- Upper of two plates, 38 mm apart, that form a spray drone's frame. x sideways (mirrored), y rearward, mm.
- Arm clamps, 48 wide, 30 deep: outer faces centred at (132.1, −237), swept 27° forward, and (132.5, 186), swept 26° back. Each has four M4 at 20 x 38, and two 7 mm bolt heads midway, tightened from above.
- Rails, M4: x 138, y −196, −82, 48, 146. Posts, M3: (78, −302), (66, 344). Legs, M5: (90, ±256), (95.8, ±264.2).
- Tank: well wall 168 x 202, R21, centred at y −84; 9 mm pillar tips at (106, −175), (106, 110).
- End bands, 1.5 thick, 12 mm tabs: (42, −319), (112, −270) 27° off y, (42, 357), (118, 222) 4.5° off y.
- Lids for openings 116 x 72 at y −266, 278 and 150 x 140 at y 104, M3 screws.
- Not mirrored: mast M6 (92, 337); 8 mm grommet (94, 320).
- One arm brings 69 N m. 500 yearly.

An arm's 69 N m splits into a pull in one plate and a push in the other. With 2 mm plates their middles are 40 mm apart, so each takes 1.7 kN. Four M4 screws in 2 mm of metal then bear at 54 MPa, which 6061-T6 carries easily.

Everything on the plate is an outline or a hole, so it is laser-cut flat and anodised, with no tool to pay for at 500 a year.

The edge follows the clamps' outer faces and tapers to nose and tail, where the corners have a 37 mm radius. The well leaves 59 mm of plate on each side. Between the well and the board's opening only a 17 mm bridge remains, 12.8 mm at the lid's nut holes, which is the place to watch in a load test.

Holes of 7.5 mm let the clamp bolts' heads through, and 9.3 mm holes take the pillar tips. The lids' clinch nuts sit in 4.2 mm holes at most 45 mm apart, so that the thin lids press their gaskets evenly.

The model, in CadQuery:

```python
"""Top plate."""

import math
import cadquery as cq

ARM_Z = 312  # height of the arm axes, the middle of the frame
FRAME_GAP = 38
PLATE_T = 2
DECK_Z = ARM_Z - FRAME_GAP / 2
BELLY_Z = DECK_Z - PLATE_T
SIDE_X = 143
NOSE_Y = -322
TAIL_Y, TAIL_X = 360, 110
CORNER_R = 37
WELL_W, WELL_Y, WELL_R, WELL_T = 166, (-184, 16), 20, 1  # the walled opening for the tank's sump
BAND_T, BAND_INSET = 1.5, 2.2
SEAM = 1  # the frame's seams, and the leads where they enter it, are filled with sealant that isn't drawn
TAB_L, TAB_PLAY, TAB_X, TAB_FROM_END = 12, 0.3, 42, 14
RAIL_W = 10
RAIL_SCREWS_Y = (-196, -82, 48, 146)
POSTS = ((78, -302), (66, 344))
HATCH, HATCHES_Y, BOARD_HATCH, HATCH_RIM = (116, 72), (-266, 278), (150, 140), 14  # nose, tail and board
LID_PITCH = 45  # the longest span between a lid's screws
CLEAR = {2.5: 2.9, 3: 3.4, 4: 4.5, 5: 5.5, 6: 6.6}  # clearance holes, ISO 273 medium
CLINCH = {3: (4.2, 6.3, 1.5), 4: (5.4, 7.9, 2)}  # self-clinching nuts: shank, body, height
FRONT_SWEEP, REAR_SWEEP = -27, 26  # from crosswise
FRONT_ROOT_Y, REAR_ROOT_Y = -237, 186  # middle of the clamp's outer face
CLAMP_W = 48
CLAMP_L = 30
CLAMP_BOLTS = (20, 38)  # spacing along the arm and across it
CLAMP_POCKET = (7.5, 5)  # for the heads of the two bolts that draw the halves shut
FEET_X = 106
FEET_Y = (-175, 110)
PILLAR_HOLE = 9.3
SKID_X = 254
LEG_RAKE = 36
LEG_X, LEG_Y = 90, 256  # where a leg's axis meets the belly
FOAM_D = 32
SOCKET_SCREWS = (0, 10)
MAST_AT = (92, 337)
MAST_D = 6
BOARD_Y = 104


def sin(a):
    return math.sin(math.radians(a))


def cos(a):
    return math.cos(math.radians(a))


def tan(a):
    return math.tan(math.radians(a))


def both_sides(points):
    return [(s * x, y) for x, y in points for s in (1, -1)]


def lay_arm(side, front):
    sweep, y = (FRONT_SWEEP, FRONT_ROOT_Y) if front else (REAR_SWEEP, REAR_ROOT_Y)
    out = cq.Vector(side * cos(sweep), sin(sweep), 0)
    root = cq.Vector(side * (SIDE_X - CLAMP_W / 2 * abs(sin(sweep))), y, 0)
    return root, out


ARMS = [lay_arm(side, front) for front in (True, False) for side in (1, -1)]
SKID_Z = FOAM_D / 2
SKID_SPLAY = math.degrees(math.atan2(SKID_X - LEG_X, BELLY_Z - SKID_Z))


def leg_way(side, end):
    """Down along a leg from the belly."""
    return cq.Vector(side * sin(SKID_SPLAY) * cos(LEG_RAKE), end * sin(LEG_RAKE), -cos(SKID_SPLAY) * cos(LEG_RAKE))


LEGS = [
    cq.Plane((s * LEG_X, e * LEG_Y, 0), xDir=(leg_way(s, e).x, leg_way(s, e).y, 0), normal=(0, 0, 1))
    for s in (1, -1)
    for e in (-1, 1)
]
CLAMPS = [cq.Plane(root - out * (CLAMP_L / 2), xDir=out, normal=(0, 0, 1)) for root, out in ARMS]
CLAMP_HOLES = [(i * CLAMP_BOLTS[0] / 2, j * CLAMP_BOLTS[1] / 2) for i in (-1, 1) for j in (-1, 1)]
CLAMP_DRAW = [(0, j * CLAMP_BOLTS[1] / 2) for j in (-1, 1)]


def spot(place, x=0, y=0):
    v = place.toWorldCoords((x, y, 0))
    return (v.x, v.y)


def lid_row(side):
    """Screws evenly spaced along one side of an opening."""
    run = side - 2 * HATCH_RIM
    spans = math.ceil(run / LID_PITCH)
    return [run * k / spans - run / 2 for k in range(spans + 1)]


def lid_holes(size):
    wide, long = size
    return [(x, s * (long + HATCH_RIM) / 2) for x in lid_row(wide) for s in (-1, 1)] + both_sides([((wide + HATCH_RIM) / 2, y) for y in lid_row(long)])


CLAMP_SCREWS = [spot(c, *h) for c in CLAMPS for h in CLAMP_HOLES]
LEG_SCREWS = [spot(leg, x) for leg in LEGS for x in SOCKET_SCREWS]
RAIL_SCREWS = both_sides([(SIDE_X - RAIL_W / 2, y) for y in RAIL_SCREWS_Y])
FEET = both_sides([(FEET_X, y) for y in FEET_Y])
HATCHES = [*[(HATCH, y) for y in HATCHES_Y], (BOARD_HATCH, BOARD_Y)]
LID_SCREWS = [(x, y0 + y) for size, y0 in HATCHES for x, y in lid_holes(size)]
CLAMP_ACCESS = [spot(c, *h) for c in CLAMPS for h in CLAMP_DRAW]
GPS_LEAD_AT, GPS_LEAD_HOLE = (MAST_AT[0] + 2, MAST_AT[1] - 17), 8
_front = ARMS[0][0]
NOSE_CORNER = (_front.x - (_front.y - NOSE_Y) * tan(-FRONT_SWEEP), NOSE_Y)
NOSE_START, FRONT_SHOULDER = (spot(CLAMPS[0], CLAMP_L / 2, s * CLAMP_W / 2) for s in (-1, 1))
REAR_SHOULDER, TAIL_START = (spot(CLAMPS[2], CLAMP_L / 2, s * CLAMP_W / 2) for s in (-1, 1))
FRAME_EDGE = [NOSE_CORNER, FRONT_SHOULDER, REAR_SHOULDER, TAIL_START, (TAIL_X, TAIL_Y)]


def band_line(start, corner):
    """The middle of a band's left half: its end, its corner, and the way from the one to the other."""
    way = (cq.Vector(*corner) - cq.Vector(*start)).normalized()
    inward, inset = cq.Vector(-abs(way.y), way.x * math.copysign(1, way.y)), BAND_INSET + BAND_T / 2
    end = cq.Vector(*start) + inward * inset
    reach = (corner[1] - math.copysign(inset, corner[1]) - end.y) / way.y
    return end + way * SEAM, end + way * reach, way


NOSE_BAND, TAIL_BAND = band_line(NOSE_START, NOSE_CORNER), band_line(TAIL_START, (TAIL_X, TAIL_Y))


def band_tabs(band):
    end, corner, way = band
    near, turn = end + way * TAB_FROM_END, math.degrees(math.atan2(way.y, way.x))
    return [place for s in (1, -1) for place in ((s * near.x, near.y, s * turn), (s * TAB_X, corner.y, 0))]


def opening(width, length, radius, y):
    return cq.Workplane("XY").center(0, y).rect(width, length).extrude(PLATE_T).edges("|Z").fillet(radius)


plate = (
    cq.Workplane("XY")
    .polyline(FRAME_EDGE + [(-x, y) for x, y in FRAME_EDGE[::-1]])
    .close()
    .extrude(PLATE_T)
    .edges("|Z")
    .edges("<Y or >Y")
    .fillet(CORNER_R)
)

plate = plate.cut(opening(WELL_W + 2 * WELL_T, WELL_Y[1] - WELL_Y[0] + 2 * WELL_T, WELL_R + WELL_T, sum(WELL_Y) / 2))
for size, y in HATCHES:
    plate = plate.cut(opening(*size, 10, y))

for x, y, turn in band_tabs(NOSE_BAND) + band_tabs(TAIL_BAND):
    slot = (
        cq.Workplane("XY")
        .rect(TAB_L + 2 * TAB_PLAY, BAND_T + 2 * TAB_PLAY)
        .extrude(PLATE_T)
        .rotate((0, 0, 0), (0, 0, 1), turn)
        .translate((x, y, 0))
    )
    plate = plate.cut(slot)

for spots, d in (
    (CLAMP_SCREWS + RAIL_SCREWS, CLEAR[4]),
    (LEG_SCREWS, CLEAR[5]),
    (both_sides(POSTS), CLEAR[3]),
    (LID_SCREWS, CLINCH[3][0]),
    (FEET, PILLAR_HOLE),
    (CLAMP_ACCESS, CLAMP_POCKET[0]),
    ([MAST_AT], CLEAR[MAST_D]),
    ([GPS_LEAD_AT], GPS_LEAD_HOLE),
):
    plate = plate.cut(cq.Workplane("XY").pushPoints(spots).circle(d / 2).extrude(PLATE_T))

result = plate
```
